This deck closes a robot's sprung base and carries its electronics. Positions are from the robot's upright axis, x left, y back, in mm.

- Pillars, 16 diameter, M8: below at (±146,±106), above at (±98,±98).
- Suspension rods below, M6: (±171,±52). A spring round each pushes up with 43 N.
- Cable grommets for 35 mm holes: (0,0), (0,-54), (±130,56).
- M4 fixings: (±22,66), (-100,128), (-100,182), (-128,115), (-128,169), (85,172), (135,172), (-195,60).
- M3 fixings: (±45,±20), (±105,±20), (±69,119), (±69,197), (-104,-150), (-16,-150), (28,-150), (92,-150), (91,135), (165,135).

Units are fitted from above. A ring of 245 inner radius is later lowered past the deck. The body above can load the upper pillars with a 137 N·m overturning moment. Dry, indoors; 150 a year.

It is a flat plate with many holes, so it is cut by laser in one go. I choose 3 mm S235. That is thick enough to tap: an M4 screw finds four threads and an M3 six, so no nuts are needed where no hand reaches.

The moment sets the rest. It can come from any side, and is worst across the corners: 137 N·m over two pillars 277 mm apart is 494 N a pillar, and the pillars below stand 49 mm to the side. That makes 24 N·m; if a 100 mm wide strip of plate carries it, the stress is 160 MPa, below the 235 MPa at which S235 yields. The springs' 172 N together matter little beside it.

The outline is a plain disc of 228 mm radius. The outermost thread, at (135,172), keeps 7 mm of plate outside it, and the ring passes with 17 mm to spare. Pillar holes are 9 mm and rod holes 6.6, so the deck can settle on eight ends at once. Zinc plating follows tapping.

The model, in build123d:

```python
"""Middle deck."""

from build123d import *

def corners(x, y):
    return [(i * x, j * y) for i in (1, -1) for j in (1, -1)]


CHASSIS_Z = 70
CHASSIS_T = 10
FLOOR = CHASSIS_Z + CHASSIS_T
PILLAR_L = 190
LOWER_PILLARS, UPPER_PILLARS = corners(146, 106), corners(98, 98)
DECK_T = 3
MIDDLE_R = 228
MIDDLE_Z = FLOOR + PILLAR_L
GROMMET_HOLE = 35
WAYS = ((130, 56), (-130, 56), (0, -54))
MIDDLE_GROMMETS = (*WAYS, (0, 0))
EARTH_AT = (-195, 60)  # on the middle deck
MOTOR_X = 152
CARRIAGE_T = 38
ROD_Y = 52
RODS = [(side * (MOTOR_X + CARRIAGE_T / 2), side * y) for side in (1, -1) for y in (ROD_Y, -ROD_Y)]
LUG_T, LUG_L, DECK = 3, 14, MIDDLE_Z + DECK_T
READER_DROP = 20
CHASSIS_CASES = {  # bought units on the chassis, each as a case with two lugs: length, width, height and place
    "Card reader": (108, 78, 28, Location((0, 79, CHASSIS_Z - READER_DROP), (0, 180, 0))),
    "Link socket": (40, 24, 24, Location((136, 152, FLOOR), (0, 0, 90))),
    "Pack socket": (40, 24, 24, Location((-136, 152, FLOOR), (0, 0, 90))),
}
DECK_CASES = {  # the like on the middle deck
    "Breaker": (40, 26, 36, Location((-100, 155, DECK), (0, 0, 90))),
    "Minus block": (40, 20, 20, Location((-128, 142, DECK), (0, 0, 90))),
    "Relay": (30, 30, 34, Location((0, 66, DECK))),
    "Charge diode": (36, 24, 20, Location((110, 172, DECK))),
}
MODULES = {
    "Converter": (74, 50, 26, Location((-60, -150, DECK))),
    "Voice module": (60, 40, 20, Location((128, 135, DECK))),
    "Radio module": (50, 30, 16, Location((60, -150, DECK))),
}
CASES = CHASSIS_CASES | DECK_CASES
UNITS = CASES | MODULES
MAIN_AT = (0, 158)
MAIN_HOLES = corners(69, 39)
DRIVERS = ((75, 0), (-75, 0))
DRIVER_HOLES = corners(30, 20)


def lugs(length, place):
    """Where the two screws of a bought case stand."""
    return [place * Pos(side * (length + LUG_L) / 2, 0, LUG_T) for side in (1, -1)]


def unit_holes(*names):
    return [tuple(lug.position)[:2] for name in names for lug in lugs(UNITS[name][0], UNITS[name][3])]


def shifted(spots, by):
    return [(x + by[0], y + by[1]) for x, y in spots]


MIDDLE_TAPS = {4: [*unit_holes(*DECK_CASES), EARTH_AT], 3: unit_holes(*MODULES) + shifted(MAIN_HOLES, MAIN_AT) + [spot for at in DRIVERS for spot in shifted(DRIVER_HOLES, at)]}


def cut_circles(*tables):
    """Cuts holes in the sketch that is being drawn; a table gives the spots for each diameter."""
    add([Pos(*spot) * Face(Wire.make_circle(d / 2)) for table in tables for d, spots in table.items() for spot in spots], mode=Mode.SUBTRACT)


def disc(radius, thickness, *tables):
    with BuildPart() as plate:
        with BuildSketch():
            Circle(radius)
            cut_circles(*tables)
        extrude(amount=thickness)
    return plate.part


result = disc(MIDDLE_R, DECK_T, MIDDLE_TAPS, {9: LOWER_PILLARS + UPPER_PILLARS, 6.6: RODS, GROMMET_HOLE: MIDDLE_GROMMETS})
```
